- Sliding hook that takes a rail under its head from outside. Two such jaws lift a 10 t panel, so each holds 49 kN.
- Datum: beam middle, x outward; z 0 on the rail heads.
- Rail: centre x 752.5, head 70 wide, 38 deep at its side. The underside falls a further 11 over the 25 to the 20 thick web. The foot rises to z −129.
- Guides: two windows, 74 wide and 58 high from z 0, at x 500–520 and 670–690.
- Travel 90; gripping happens 5 before the inner end.
- A ram pulls and pushes at z 29. Its eye is 46 across and 20 thick, on a vertical 25 pin at x 391 with the jaw fully in.
- A cap, 75 × 130 × 20, is welded on the outer end.
- Grit and rain; 24 a year.

A straight bar with a hook at its end keeps the weight in the guides. The slope under the head, 11 in 25, still pushes the jaw outward, with up to 21.6 kN. Friction can't be relied on in rain and grease, so the ram must hold this: it pulls with 27 kN at 200 bar, and its check valve shuts the oil in. The bar is 70 × 55. From the outer guide to the toe's contact is 83 mm, so 49 kN bends it with 4.1 kNm: 115 MPa. The outward push eases that, but bends the hook's upright further: it sees up to 92.

The toe's top follows the slope under the head. A round relief of radius 9 in the corner keeps the head's lower edge from bearing there. The toe ends 3.5 short of the web. Fully open, it stands 63 clear of the head, so the beam can come down a little off centre.

The tail is forked, 30 wide, which lets the ram's eye float. Stresses are modest, but rail steel is hard and scrapes the toe at each grip: hence 42CrMo4, quenched and tempered. The 70 plate is flame-cut hot, and only the throat is milled.

The part in OpenSCAD (millimetres):

```openscad
// Jaw. The toe follows the underside of the 56E1 rail head.
//
// Drawn in side view and fully in: x is the brief's x, y is the brief's z, and the thickness runs along z from 0 to 70, with its middle on the beam's.

$fn = 96;

RAIL_HEAD = 70;
RAIL_WEB = 20;
RAIL_CHEEK = 38;  // depth of the head at its side
RAIL_NECK = 49;  // depth of the head at the web
PIN_D = 25;
EDGE_BREAK = 0.5;  // cut edges that a hand or a hose meets are ground to this chamfer before welding and painting; small pieces are tumbled instead
JAW_THICK = 70;
JAW_BAR = 55;
JAW_X = [364, 761, 783, 839];
JAW_DEPTH = 88;
JAW_PLAY = 1.5;
THROAT_R = 9;
THROAT_RELIEF = [-6, 5];  // the relief lies this far from the corner under the rail head
JAW_PIN_X = 391;
JAW_FORK = [55, 30];
JAW_AXIS_Z = JAW_PLAY + JAW_BAR / 2;

tail = JAW_X[0];
toe = JAW_X[1];
throat = JAW_X[2];
back = JAW_X[3];
slope = (RAIL_NECK - RAIL_CHEEK) / ((RAIL_HEAD - RAIL_WEB) / 2);

eps = 0.1;
over = 20;  // how far the cutters run out past the outline

// A plate with a convex outline, chamfered round both faces.
module plate() {
    hull() {
        linear_extrude(JAW_THICK) offset(delta = -EDGE_BREAK) children();
        translate([0, 0, EDGE_BREAK])
            linear_extrude(JAW_THICK - 2 * EDGE_BREAK) children();
    }
}

// Widens a convex opening towards the face at z = 0.
module flare() {
    hull() {
        translate([0, 0, -2 * eps])
            linear_extrude(eps) offset(delta = EDGE_BREAK + eps) children();
        linear_extrude(EDGE_BREAK) children();
    }
}

// A cutter through the plate that chamfers its edges on both faces.
module opening() {
    translate([0, 0, -eps]) linear_extrude(JAW_THICK + 2 * eps) children();
    flare() children();
    translate([0, 0, JAW_THICK]) mirror([0, 0, 1]) flare() children();
}

module blank() {
    polygon([
        [tail, -JAW_DEPTH],
        [back - 20, -JAW_DEPTH],
        [back, 20 - JAW_DEPTH],
        [back, JAW_PLAY + JAW_BAR],
        [tail, JAW_PLAY + JAW_BAR]
    ]);
}

// The space between the bar and the toe, rounded where the bar meets the throat.
module mouth() {
    hull() {
        translate([throat - THROAT_R, JAW_PLAY - THROAT_R]) circle(THROAT_R);
        polygon([
            [tail - over, JAW_PLAY],
            [tail - over, -RAIL_CHEEK - slope * (throat - tail + over)],
            [throat, -RAIL_CHEEK]
        ]);
    }
}

module fork() {
    translate([tail - 20, JAW_AXIS_Z - JAW_FORK[1] / 2])
        offset(r = 5) offset(delta = -5)
            square([JAW_FORK[0] + 20, JAW_FORK[1]]);
}

difference() {
    plate() blank();

    opening() mouth();

    // relief under the rail head
    opening()
        translate([throat + THROAT_RELIEF[0], THROAT_RELIEF[1] - RAIL_CHEEK])
            circle(THROAT_R);

    // front of the toe
    opening()
        translate([tail - over, -JAW_DEPTH - over])
            square([toe - tail + over, JAW_DEPTH]);

    // lower corner of the toe
    opening()
        polygon([
            [toe - 10, 20 - JAW_DEPTH],
            [toe - 10, -10 - JAW_DEPTH],
            [toe + 20, -10 - JAW_DEPTH]
        ]);

    opening() fork();

    // pin
    translate([JAW_PIN_X, 0, JAW_THICK / 2])
        rotate([-90, 0, 0])
            cylinder(d = PIN_D, h = 2 * JAW_AXIS_Z);
}
```
